A serving robot stands at the front on two small wheels, and this part hangs one of them under the chassis plate. Measured from the plate's underside, midway between its two M6 threads (30 apart along the direction of travel), the axle lies 32.5 down and runs across the robot; the floor is 70 down. The wheel is 75 across and turns on an ISO 7379 shoulder screw, 10 x 40, with 13 mm of M8 thread including its neck. The wheel's inner sleeve, 40 long with a 20 mm collar, must bear against this part, 10 outboard of the line through the threads: the wheel's top stands 5 up in a window of the plate, which begins there and is 42 wide. In an emergency stop one wheel may briefly carry the whole front, 340 N, in the middle of that sleeve. Keep 20 clear of the floor. We need 400 a year, for indoor use on floors that are mopped.

The wheel hangs beside the block, so its load tries to tip the block about one edge of its seat. A block 20 thick puts the screws 10 from that edge, and 340 N × 20/10 = 680 N, shared by two M6 screws, is little for them.

I saw it from 45 x 20 aluminium flat bar, because every face can stay as extruded or sawn; only three holes need a jig. It is 44 tall, which leaves 7.5 of metal under the axle's thread and 26 to the floor. The M8 thread goes right through, and the shoulder screw engages about 10 of it, 1.3 diameters, enough in aluminium. The two long 6.6 holes pass the axle's thread with 7.7 of metal between. Aluminium needs no coating here.

The part in OpenSCAD (millimetres):

```openscad
// Wheel block.

$fn = 96;

CLEAR_6 = 6.6;  // clearance hole, ISO 273 medium
PLATE_Z = 70;
OMNI_BLOCK = [20, 45, 44];
OMNI_BLOCK_SCREW = 15;
OMNI_D = 75;
OMNI_AXLE_Z = OMNI_D / 2 - (PLATE_Z - OMNI_BLOCK[2]);  // above the block's foot
eps = 0.01;

module block() {
    difference() {
        translate([-OMNI_BLOCK[0] / 2, -OMNI_BLOCK[1] / 2, 0])
            cube(OMNI_BLOCK);
        for (y = [-OMNI_BLOCK_SCREW, OMNI_BLOCK_SCREW])
            translate([0, y, -eps])
                cylinder(d = CLEAR_6, h = OMNI_BLOCK[2] + 2 * eps);
        translate([0, 0, OMNI_AXLE_Z])
            rotate([0, 90, 0])
                cylinder(r = 4, h = OMNI_BLOCK[0] + 2 * eps, center = true);  // M8
    }
}

block();
```
